Behind the elbow of a welding robot is a hand hole, through which a fitter reaches the motor leads. The piece wanted closes it and holds the plugs where those leads part.

From the centre of the hole, seen from outside, u to the right and v up:
- Hole 72 × 92 mm, in a pad of 106 × 122 mm on an aluminium casting. The pad's edge has a 1 mm chamfer.
- M4 threads in the pad at ±44, ±52 mm.
- Three plug sockets go inside, near the top, each 18 mm wide and held by one M4 screw. The middle of a socket's body lies 4 mm to the left of its screw, and the body reaches from 5 to 27 mm below it.
- One 6 mm lead leaves to the outside through an M16 cable gland, with an inside locknut 19 mm across flats.
- IP54, with spatter about. The plugs must come into view when the cover is taken off.
- 400 a year.

Mounting the plugs on the cover itself brings them into view as it comes off. They and the gland are light, so 2 mm DC01 sheet is enough, laser-cut flat, tumbled and powder-coated.

The blank is 104 × 120 mm, the size of the pad's flat face inside its chamfer. It overlaps the hole by 16 mm at the sides and 14 mm at top and bottom, which gives the sealing compound a continuous face. The gland and the three plug screws pass through the sheet inside that face, so compound goes under the gland and under these screws' heads too.

The gland takes the centre, in a 16.3 mm hole. The plug screws stand in a row 38 mm above it, so the sockets end 11 mm above the centre. The locknut reaches 10.97 mm at its corners and 9.5 mm at its flats: it is tightened before the sockets go on, and left with a flat upward, which clears them by 1.5 mm. At 22 mm pitch, the 18 mm sockets have 4 mm between them. The row of screws sits 4 mm to the right of centre, which centres the sockets in the hole. All holes are plain, because 2 mm of sheet is too thin for a useful M4 thread; the plugs are held by nuts.

The part in CadQuery (millimetres):

```python
"""Rear cover."""

import cadquery as cq

CLEAR = {3: 3.4, 4: 4.5, 5: 5.5, 6: 6.6, 8: 9, 10: 11, 16: 18}  # holes for screws


def grid(width, height, u=0, v=0):
    return [(u + i * width / 2, v + j * height / 2) for i, j in ((-1, -1), (1, -1), (1, 1), (-1, 1))]


SHEET_T = 2
REAR_SIZE = (104, 120)
REAR_SCREWS = grid(88, 104)
REAR_GLAND = dict(thread=16, length=6, flats=18, height=21, nut=2.8)
ELBOW_PLUGS = [(u, 38) for u in (-18, 4, 26)]  # axis 4 and the wrist harness part on the inside of the rear cover

cover = (
    cq.Workplane("XY")
    .box(*REAR_SIZE, SHEET_T, centered=(True, True, False))
    .edges("|Z")
    .fillet(7)
)
cover = (
    cover.faces(">Z")
    .workplane(origin=(0, 0, SHEET_T))
    .pushPoints(REAR_SCREWS + ELBOW_PLUGS)
    .hole(CLEAR[4])
)
cover = (
    cover.faces(">Z")
    .workplane(origin=(0, 0, SHEET_T))
    .hole(REAR_GLAND["thread"] + 0.3)
)

result = cover
```
